The polished end of an optical plug needs a cover for storage that fingers can pull off and push back. The plug's nose face is the datum. Its bore is 3.1 mm in diameter and 3.4 deep, with a 2.4 mm hole in the floor. A ferrule 1.249 mm in diameter stands out 1.8 in front of the face, and nothing may touch its tip. Its carrier, 1.9 mm in diameter, begins 3.15 inside. Neighbouring plugs are 6.25 mm apart. Only dust matters, not water. Quantity: 1,000,000 a year.

The cap can hold in the nose bore, because the ferrule leaves a ring of free space round it. I mould it in TPE, which tolerates being squeezed again and again.

A 3.1 neck fills the bore, and one low ring of 3.4 is compressed 0.15 all round to hold it. The neck's end stops on the bore's floor, so pushing harder can't bring the cap onto the glass: its own floor stays 1.5 in front of the tip.

Inside, a 1.7 bore clears the ferrule by more than 0.2, and flares to 2.4 at the end to clear the carrier. A flange of 4.5 × 0.8 gives the fingers an edge and stays well within the plug pitch. The mould halves part sideways, so the ring is no undercut, and one core draws out of the bore.

The model, in OpenSCAD:

```openscad
// Dust cap.

$fn = 96;
eps = 0.01;

nose_d = 3.1;
nose_depth = 3.4;
core_draft = 0.5;
throat_d = 2.4;
lead_in = 0.1;

// its ring is squeezed in the nose, and its end stops on the nose's floor
cap_x = -4.1;
cap_d = 4.5;
cap_t = 0.8;
cap_neck_d = 3.5;
cap_bore = 1.7;
cap_flare = 0.7;
ring_x = 1.2;
ring_d = 3.4;

floor_x = cap_x + cap_t;

// A solid of revolution about x, from [x, diameter] round its section.
module turned(points) {
    rotate([0, 90, 0])
        rotate_extrude()
            polygon([for (p = points) [p[1] / 2, p[0]]]);
}

// It clears the ferrule, and flares to clear the carrier's nose.
module cap_hollow() {
    flare_x = nose_depth - cap_flare;
    turned([
        [floor_x, 0],
        [floor_x, cap_bore],
        [flare_x, cap_bore + 2 * (flare_x - floor_x) * tan(core_draft)],
        [nose_depth, throat_d],
        [nose_depth + eps, throat_d],
        [nose_depth + eps, 0]
    ]);
}

module cap() {
    fillet_r = 2 * lead_in;
    difference() {
        turned([
            [cap_x, 0],
            // rounded outer edge of the end face
            for (a = [0 : 360 / $fn : 90])
                [cap_x + fillet_r * (1 - cos(a)), cap_d - 2 * fillet_r * (1 - sin(a))],
            [floor_x, cap_d],
            [floor_x, cap_neck_d],
            [0, nose_d],
            [ring_x - 0.6, nose_d],
            [ring_x - 0.2, ring_d],
            [ring_x + 0.2, ring_d],
            [ring_x + 0.8, nose_d],
            [nose_depth, nose_d - 2 * lead_in],
            [nose_depth, 0]
        ]);
        cap_hollow();
    }
}

cap();
```
